Two battery packs ride on top of the drone's plastic spray tank, and this tray carries them. Origin at the tray's centre, x across the aircraft.

Each pack is 210 mm long in x, 84 wide and 73 high, and weighs 2.0 kg. They lie side by side with 1 mm between them. The tank offers four M5 threads at (±118, ±50), in collars that stand 2.5 mm above its top. Two straps, 25 mm wide and 1.2 mm thick, go round tray and packs at x = ±62. With the straps open, the packs slide out along x from the rear place, one after the other.

In a hard landing everything weighs three times as much. Spilled chemicals and a chafed pack are both likely in service, so the tray must not conduct. Yearly need: 2,000.

A flat, insulating plate that tolerates wet chemicals suggests phenolic laminate. Routing it from 2.5 mm sheet needs no mould.

The width is 169 mm, exactly the two packs and their gap, so the straps pull straight down at the edges. The length is 256 mm. That puts the screws beyond the packs' ends: a 9.5 mm head at x = 118 starts at 113 mm, and the pack ends at 105 mm, so it lies flat. To slide out, it is first lifted about 3 mm over the heads.

The straps pass under the tray in the 2.5 mm that the collars leave above the tank.

The middle is a 180 x 124 mm window, which removes 56 cm³ of material. The packs still rest on 15 mm at each end and on 22.5 mm along their outer sides. They weigh 118 N together in a hard landing, and their own stiff cases span the opening.

CAD program (OpenSCAD, mm):

```openscad
// Battery tray.

$fn = 96;

M5_CLEAR = 5.5;
PLATE_FILLET = 8;
PACK = [210, 84, 73];
TRAY_L = 256;
TRAY_T = 2.5;
TRAY_HOLES = [236, 100];
TRAY_WINDOW = [180, 124];

TRAY_W = 2 * PACK[1] + 1;

module rounded_rectangle(size, r) {
    offset(r = r)
        square([size[0] - 2 * r, size[1] - 2 * r], center = true);
}

module holes(d, size) {
    for (x = [-1, 1], y = [-1, 1])
        translate([x * size[0] / 2, y * size[1] / 2])
            circle(d = d);
}

linear_extrude(height = TRAY_T)
    difference() {
        rounded_rectangle([TRAY_L, TRAY_W], PLATE_FILLET);
        rounded_rectangle(TRAY_WINDOW, PLATE_FILLET);
        holes(M5_CLEAR, TRAY_HOLES);
    }
```
